The front end of a needle lift: it holds the free ends of a screw and two rods, and stops the slider. Datum is the screw's axis at the front face, y pointing back. The screw's 3 mm journal runs in a flanged bearing, 6 mm outside and 2.5 mm wide. Two 5 mm rods lie at x = ±15 and push sideways with up to about 25 N.

The nut's flange, 18.5 mm across, must stop at y = 7 with up to 75 N; its 9 mm hub reaches 4 mm further forward. At that point the slider's nose, 18 mm wide, has come to y = 10.5, its right lug covers x = 9 to 20 down to z = -5.5, and its left part ends at y = 27.

A side plate bolts on at x = 20, M3 at y = 17 and 27, z = -10, and a base sheet at z = -14, M3 at x = -14 and 13.5, y = 10. The needle unit sweeps past at x = -21. Quantity: 800 a year.

The slider comes right into this part, so its shape is what the slider leaves. I mill a U from 6061: a 7 mm wall across the front and two arms 10 mm wide, with a 20 mm gap that clears the nose by 1 mm each side and the nut's flange by 0.75 mm.

The left arm ends at y = 25, 2 mm short of the slider. The right arm runs to y = 31 for the side plate's two screws, and is cut down to z = -6 so that the lug passes over it with 0.5 mm.

The wall is used from both faces. The bearing's seat is 2.5 mm deep from the front, and a 10 mm recess, 4.5 mm deep, swallows the nut's hub from behind. The flange then lands flat on the wall around it.

The rods must slip in after their other ends are fixed, so their bores are reamed to 5.06 and 5.03 mm. Behind the wall the left bore opens to 5.5 mm, which keeps the fit short.

CAD program (CadQuery, mm):

```python
"""Yoke."""

from math import radians, tan
import cadquery as cq

M3, M3_PITCH = 3, 0.5
LEAD_IN = 0.3
RING_PRESS = 0.01
MF63 = (3, 6, 2.5, 7.2, 0.6)
LIFT_W, LIFT_BOTTOM, LIFT_TOP, ROD_D, ROD_SPAN = 40, -14, 8, 5, 30
ROD_PLAY, ROD_RELIEF = (0.06, 0.03), 5.5  # play of the left and the right rod in the yoke's wall, and the bore in which the left one passes free through its arm
YOKE_WALL, YOKE_ARMS, YOKE_GAP = 7, (25, 31), 20
YOKE_STEP, YOKE_RECESS, YOKE_SCREWS = -6, (10, 4.5), [(17, -10), (27, -10)]  # the slider's lug passes over the right arm, and the nut's hub enters the wall
BASE_YOKE_SCREWS = [(-14, 10), (13.5, 10)]


def mouth(d):
    """Diameter of the chamfer at the mouth of a reamed hole."""
    return round(d + 2 * LEAD_IN, 1)


def tip(d, at, way):
    """The cone that a drill leaves at the bottom of a blind hole."""
    return cq.Solid.makeCone(d / 2, 0, d / 2 * tan(radians(20)), cq.Vector(*at), cq.Vector(*way))


side, gap, (left, right) = LIFT_W / 2, YOKE_GAP / 2, YOKE_ARMS
rod = ROD_SPAN / 2

yoke = (
    cq.Workplane("XY", origin=(0, 0, LIFT_BOTTOM))
    .polyline([(-side, 0), (side, 0), (side, right), (gap, right), (gap, YOKE_WALL), (-gap, YOKE_WALL), (-gap, left), (-side, left)])
    .close()
    .extrude(LIFT_TOP - LIFT_BOTTOM)
)
step = (
    cq.Workplane("XY")
    .box(side - gap, right - YOKE_WALL, LIFT_TOP - YOKE_STEP, centered=False)
    .translate((gap, YOKE_WALL, YOKE_STEP))
)
yoke = yoke.cut(step)

# left rod, right rod and bearing
front = cq.Workplane("XZ")
left_d, right_d = ROD_D + ROD_PLAY[0], ROD_D + ROD_PLAY[1]
bearing_d = MF63[1] - RING_PRESS
yoke = yoke.copyWorkplane(front).pushPoints([(-rod, 0)]).cskHole(left_d, mouth(left_d), 90, YOKE_WALL)
yoke = yoke.copyWorkplane(front).pushPoints([(rod, 0)]).cskHole(right_d, mouth(right_d), 90, YOKE_WALL)
yoke = yoke.cut(cq.Solid.makeCone(mouth(right_d) / 2, 0, mouth(right_d) / 2, cq.Vector(rod, YOKE_WALL, 0), cq.Vector(0, -1, 0)))
yoke = yoke.copyWorkplane(front).pushPoints([(0, 0)]).cskHole(bearing_d, mouth(bearing_d), 90, YOKE_WALL - YOKE_RECESS[1])

# left rod's relief
yoke = (
    yoke.copyWorkplane(cq.Workplane("ZX", origin=(-rod, left, 0)))
    .pushPoints([(0, 0)])
    .cskHole(ROD_RELIEF, ROD_RELIEF + 0.4, 90, left - YOKE_WALL)
    .cut(tip(ROD_RELIEF, (-rod, YOKE_WALL, 0), (0, -1, 0)))
)

# nut's hub
yoke = (
    yoke.copyWorkplane(cq.Workplane("ZX", origin=(0, YOKE_WALL, 0)))
    .pushPoints([(0, 0)])
    .cskHole(YOKE_RECESS[0], YOKE_RECESS[0] + 2 * LEAD_IN, 90, YOKE_RECESS[1])
)

# base: a blind thread on the left, a through one in the right arm
(base_x, base_y), (arm_x, arm_y) = BASE_YOKE_SCREWS
thread_depth = 6
core_d, core_depth = M3 - M3_PITCH, thread_depth + 3 * M3_PITCH
below = cq.Workplane("YX", origin=(0, 0, LIFT_BOTTOM))
yoke = yoke.copyWorkplane(below).pushPoints([(base_y, base_x)]).cskHole(M3, M3 + 0.4, 90, thread_depth)
yoke = yoke.copyWorkplane(below).pushPoints([(base_y, base_x)]).hole(core_d, core_depth)
yoke = yoke.cut(tip(core_d, (base_x, base_y, LIFT_BOTTOM + core_depth), (0, 0, 1)))
yoke = yoke.copyWorkplane(below).pushPoints([(arm_y, arm_x)]).cskHole(M3, M3 + 0.4, 90, YOKE_STEP - LIFT_BOTTOM)

# side plate
yoke = (
    yoke.copyWorkplane(cq.Workplane("YZ", origin=(side, 0, 0)))
    .pushPoints(YOKE_SCREWS)
    .cskHole(M3, M3 + 0.4, 90, side - gap)
)

result = yoke
```
